Please design the barrel of a single-acting lift cylinder: 80 mm bore, 970 mm stroke. Working pressure is up to 160 bar, with surges of 190.

Lengths are from the barrel's lower end.

- The base closes the lower end. Its spigot, 79.7 mm in diameter, enters by 10 mm, and its outside is 95 mm.
- The piston is 60 mm long and starts on that spigot.
- At the upper end the gland's spigot also enters by 10 mm and stops the piston at full stroke.
- A threaded collar slips over the upper end. Its socket is 94.1 mm in diameter and 15 mm deep, and must run true to the bore.
- Partway up, the barrel passes through a 96 mm hole in a brace. The welded cylinder is lowered into it, base first.

The piston has a polyurethane seal, 10 to 18 mm above its lower end, and PTFE guide tape. It goes in from the top, through the collar, where a cone closes the seal's lip to 80 mm. 100 a year.

The length adds up from what is inside: 10 + 60 + 970 + 10 = 1,050 mm. I saw it from bought honed tube in S355, 80 x 95 mm, because the seal needs a honed bore and a stock size needs no boring here. The outside passes the brace with 1 mm to spare on the diameter, and S355 welds well to base and collar. A weld bead would use up that 1 mm, so the one at the base must be ground flush before the cylinder goes into the brace.

Honed tube is true only inside. So the top 16 mm of the outside is ground to 94 mm on a mandrel in the bore. The collar then sits concentric with 0.1 mm of play, and its gland thread lines up with the piston. The ground length is 1 mm more than the socket, so the collar seats on the tube's end.

The bore's upper edge has a 0.3 mm chamfer, free of burrs. With the collar's play that edge can stand 0.05 mm proud of the collar's bore, and a sharp one would nick the seal on its way in.

At 190 bar the hoop stress is highest at the bore: 19 x (95² + 80²) / (95² - 80²) = 112 MPa, under a third of S355's yield point. The ground end is thinner, 7 mm, but bears no oil pressure: it begins at 1,034 mm, and at full stroke the seal reaches only 998.

The model, in build123d:

```python
"""Free barrel."""

from functools import cache
from build123d import *

FREE = (80, 95, 50, 88, 60, 970)
SPIGOT = 10
COLLAR_SKIRT = 15


def turned(*corners, at=Location(), mode=Mode.ADD):
    """Revolves (diameter, z) corners about z; a corner (d, z, c) is chamfered."""
    spots, points = [Vector(c[0] / 2, 0, c[1]) for c in corners], []
    for k, c in enumerate(corners):
        beside = (spots[k - 1], spots[(k + 1) % len(spots)])
        points += [spots[k] + (p - spots[k]).normalized() * c[2] for p in beside] if len(c) > 2 else [spots[k]]
    add(at * Solid.revolve(Face(Wire.make_polygon(points)), 360, Axis.Z), mode=mode)


def barrel_length(size):
    return size[4] + size[5] + 2 * SPIGOT


def barrel_seat(size):
    """Honed tube is true only inside, so its end is ground to this diameter, on a mandrel in the bore, for the collar."""
    return size[1] - 1


def cylinder_barrel(size):
    """The chamfer at the bore's top leads the seal in, past any step that the collar's play leaves."""
    (bore, outside), seat, top = size[:2], barrel_seat(size), barrel_length(size)
    with BuildPart() as part:
        turned((bore, 0), (outside, 0), (outside, top - COLLAR_SKIRT - 1), (seat, top - COLLAR_SKIRT - 1), (seat, top), (bore, top, 0.3))
    return part.part


@cache
def make_free_barrel():
    return cylinder_barrel(FREE)


result = make_free_barrel()
```
